Under a drone's nose hangs a tilting camera pod of about 10 g. This bracket carries its right-hand end and hides the wires that leave there.

Datum: the tilt axis at the pod's middle; distances outboard to the right, rearward and up.

- The pod's flat side is 11.0 mm outboard. Its trunnion, 8.4 mm in diameter, ends at 13.4 mm and turns through 90 degrees, at 60 degrees a second.
- Eight wires of 0.5 mm come out of the hollow trunnion and must follow this turn.
- The nose's underside is flat, 12.3 mm up, and its wall is 1.2 mm thick. It has 1.9 mm holes for 1.7 x 5 mm tapping screws, 14.45 mm outboard, at 0.4 mm ahead and 10.8 mm behind the axis.
- Between them, 5.2 mm behind the axis and 13.55 mm outboard, a hole of 3.6 x 6.6 mm takes the wires up.
- Load: half the pod's weight, 0.05 N; the tilt drive reacts on the other side.
- 60,000 a year, used outdoors in dry weather.

With 0.05 N to carry, the wires decide the shape. The cheek is a shallow ABS shell with 1.1 mm walls, open toward the pod, and injection moulded.

Its socket has a bore of 8.8 mm, 0.2 mm a side over the trunnion, and needs no separate bearing at this load and speed. The bore is 5 mm deep while the trunnion enters by only 2 mm. The remaining 3 mm give the wires room to turn with the pod. They leave through a gap in the socket's wall, climb inside the shell and pass a notch in its top edge, under the hole in the nose.

Two thick pads at the top take tapping screws from above, in holes 4.6 mm deep. The mould opens along the tilt axis, which forms socket, gaps and shell together. The screw holes point upward, across that pull, so one side core forms them.

The rear pad reaches 2.6 mm behind its screw's axis, into the shell's rear wall. With 1.8 mm, as on its front side, it would leave a slit against that wall, which narrows from 0.6 mm at the top to nothing. The mould would need a blade of steel there too thin to last.

The model, in build123d:

```python
"""Right camera cheek, in the drone's coordinates: +x is left, +y rearward, +z up. The tilt axis runs along x at y = -54, z = 20.2.

It is drawn as the left cheek and mirrored; only the left one is driven.
"""

import math
from build123d import *

TILT_Y = -54
TILT_Z = 20.2
THIN = 1.1
DRAFT = 0.7
PLAY = 0.2
SHUT_DRAFT = 3  # the edges of windows at which the mould's halves shut on each other
PILOT_D = 1.35
TRAY_Z = 32.5
TRUNNION_D = 8.4
TRUNNION_END = 13.4
GEAR_MOTOR_X = (-7.5, 11.3)
GEAR_SHAFT = (2, 1.5, 16)
TILT_LUG, CABLE_WAY = (1.6, 5.6), 6.6  # width and reach of the pod's stop lug, for the left cheek only; length of the nose's hole for the wires
CHEEK_X, CHEEK_SCREW_Y, CHEEK_CABLE_Y, CHEEK_PILOT = (11.4, 17.5), (-54.4, -43.2), -48.8, 4.6
CHEEK_OUTLINE = [(-60, 14.2), (-42, 14.2), (-39.5, TRAY_Z), (-57.5, TRAY_Z), (-60, 25)]


def tan(degrees):
    return math.tan(math.radians(degrees))


def outline(points, blend=0):
    """A closed wire through points in space; blend is how far each corner is rounded off."""
    points = [Vector(p) for p in points]
    blends = blend if isinstance(blend, (list, tuple)) else [blend] * len(points)
    corners = []
    for k, (p, b) in enumerate(zip(points, blends)):
        ways = points[k - 1] - p, points[(k + 1) % len(points)] - p
        corners.append([p + w.normalized() * min(b, 0.45 * w.length) for w in ways])
    edges = []
    for k, (p, b) in enumerate(zip(points, blends)):
        if b:
            edges.append(Edge.make_bezier(corners[k][0], p, corners[k][1]))
        edges.append(Edge.make_line(corners[k][1], corners[(k + 1) % len(points)][0]))
    return Wire(edges)


def inward(points):
    """For each corner of a flat polygon, the step that moves both its sides in by 1."""
    pairs = list(zip(points, [*points[1:], points[0]]))
    hand = math.copysign(1, sum(a[0] * b[1] - a[1] * b[0] for a, b in pairs))
    normals = [Vector(a[1] - b[1], b[0] - a[0]).normalized() * hand for a, b in pairs]
    return [(normals[k - 1] + n) / (1 + normals[k - 1].dot(n)) for k, n in enumerate(normals)]


def inset(points, by):
    return [(p[0] + by * s.X, p[1] + by * s.Y) for p, s in zip(points, inward(points))]


def prism(points, root, tip, draft=DRAFT, blend=0):
    """A drafted prism along z: the outline holds at its tip and grows toward its root."""
    grown = inset(points, -abs(tip - root) * tan(draft))
    return Solid.make_loft([outline([(*p, z) for p in ring], blend) for ring, z in ((grown, root), (points, tip))], ruled=True)


def oblong(x0, x1, y0, y1):
    return [(x0, y0), (x1, y0), (x1, y1), (x0, y1)]


def centred(size, x=0, y=0):
    return oblong(x - size[0] / 2, x + size[0] / 2, y - size[1] / 2, y + size[1] / 2)


def rib(x0, x1, y0, y1, root, tip, draft=DRAFT):
    return prism(oblong(x0, x1, y0, y1), root, tip, draft)


def block(x0, x1, y0, y1, z0, z1):
    return Solid.make_box(abs(x1 - x0), abs(y1 - y0), abs(z1 - z0), Plane((min(x0, x1), min(y0, y1), min(z0, z1))))


def peg(x, y, root, tip, d, draft=DRAFT):
    """A drafted post or core pin along z, d across at its tip."""
    height, plane = abs(tip - root), Plane((x, y, root), z_dir=(0, 0, tip - root))
    return Solid.make_cone(d / 2 + height * tan(draft), d / 2, height, plane) if draft else Solid.make_cylinder(d / 2, height, plane)


def turned(profile, x=0, y=0):
    """A solid of revolution about z through (radius, z)."""
    return Pos(x, y) * Solid.revolve(Face(outline([(r, 0, z) for r, z in profile])), 360, Axis.Z)


def pilot(x, y, mouth, floor, d=PILOT_D):
    """A cored hole for a tapping screw, with its lead-in."""
    way = math.copysign(1, floor - mouth)
    return turned([(0, mouth - way * 0.01), (d / 2 + 0.3, mouth - way * 0.01), (d / 2, mouth + way * 0.3), (d / 2, floor), (0, floor)], x, y)


ALONG_X = Location(Plane.YZ)  # z points to the left, y points up


def flatted(first, last, play=0.0):
    d, flat, _ = GEAR_SHAFT
    return peg(0, 0, first, last, d + play, 0).cut(block(-d, d, flat - d / 2 + play / 2, d, GEAR_MOTOR_X[1] + 0.3, 30))


def cheek_skin(wall=0.0):
    """The left cheek, drawn along z, open toward the camera."""
    points = inset(CHEEK_OUTLINE, wall)
    blends = [5.5 - wall, 4 - wall, 0, 0, 3 - wall]
    rings = [(points, CHEEK_X[0] - wall), (inset(points, 0.06 + 0.02 * wall), CHEEK_X[1] - 1 - wall / 2), (inset(points, 1 - wall / 2), CHEEK_X[1] - wall)]
    return Solid.make_loft([outline([(*p, x) for p in ring], blends) for ring, x in rings], ruled=True)


def cheek_pilots():
    return [pilot(sum(CHEEK_X) / 2, y, TRAY_Z, TRAY_Z - CHEEK_PILOT) for y in CHEEK_SCREW_Y]


def cheek_gaps():
    gaps = [[(TILT_Y + u, TILT_Z + v) for u, v in ((-1, 2.8), (2.4, 1.6), (4.2, 5.2), (0.4, 6.6))], centred((CABLE_WAY - 1.4, 4), CHEEK_CABLE_Y, TRAY_Z)]
    return [ALONG_X * prism(gap, CHEEK_X[0] - 1, CHEEK_X[1] - THIN - 0.6 * k, SHUT_DRAFT if k else DRAFT) for k, gap in enumerate(gaps)]


def camera_cheek(driven):
    inner, outer = CHEEK_X
    bore = TRUNNION_D / 2 + PLAY
    # The rear pad runs back into the shell's wall, so that no slit is left between them
    pads = [rib(y - 1.8, y + back, TRAY_Z - 5.5, TRAY_Z + 1, outer, sum(CHEEK_X) / 2 - 1.8) for y, back in zip(CHEEK_SCREW_Y, (1.8, 2.6))]
    socket = peg(TILT_Y, TILT_Z, outer, inner, 2 * bore + 2.4)
    floor, hub, lug = outer - THIN, GEAR_MOTOR_X[1] + 0.5, TILT_LUG[0] / 2 + 0.02
    with BuildPart() as cheek:
        add(ALONG_X * cheek_skin())
        add(ALONG_X * cheek_skin(THIN).cut(*pads, socket), mode=Mode.SUBTRACT)
        add(ALONG_X * turned([(0, inner - 0.01), (bore + 0.3, inner - 0.01), (bore, inner + 0.3), (bore - 0.06, floor), (0, floor)], TILT_Y, TILT_Z), mode=Mode.SUBTRACT)
        add(cheek_pilots(), mode=Mode.SUBTRACT)
        if driven:  # a quarter of the socket is open for the stop lug, and the gear motor's shaft is keyed into a hub
            add(Pos(0, TILT_Y, TILT_Z) * ALONG_X * rib(-lug, 6.3, -lug, 6.3, inner - 1, TRUNNION_END + 0.3), mode=Mode.SUBTRACT)
            add(ALONG_X * peg(TILT_Y, TILT_Z, floor + 0.3, hub, GEAR_SHAFT[0] + 2.6))
            add(Pos(0, TILT_Y, TILT_Z) * ALONG_X * flatted(hub - 0.2, GEAR_SHAFT[2] + 0.4, 0.04), mode=Mode.SUBTRACT)
        else:  # the cables climb through the socket's wall and the top
            add(cheek_gaps(), mode=Mode.SUBTRACT)
    return cheek.part


result = mirror(camera_cheek(False), Plane.YZ)
```
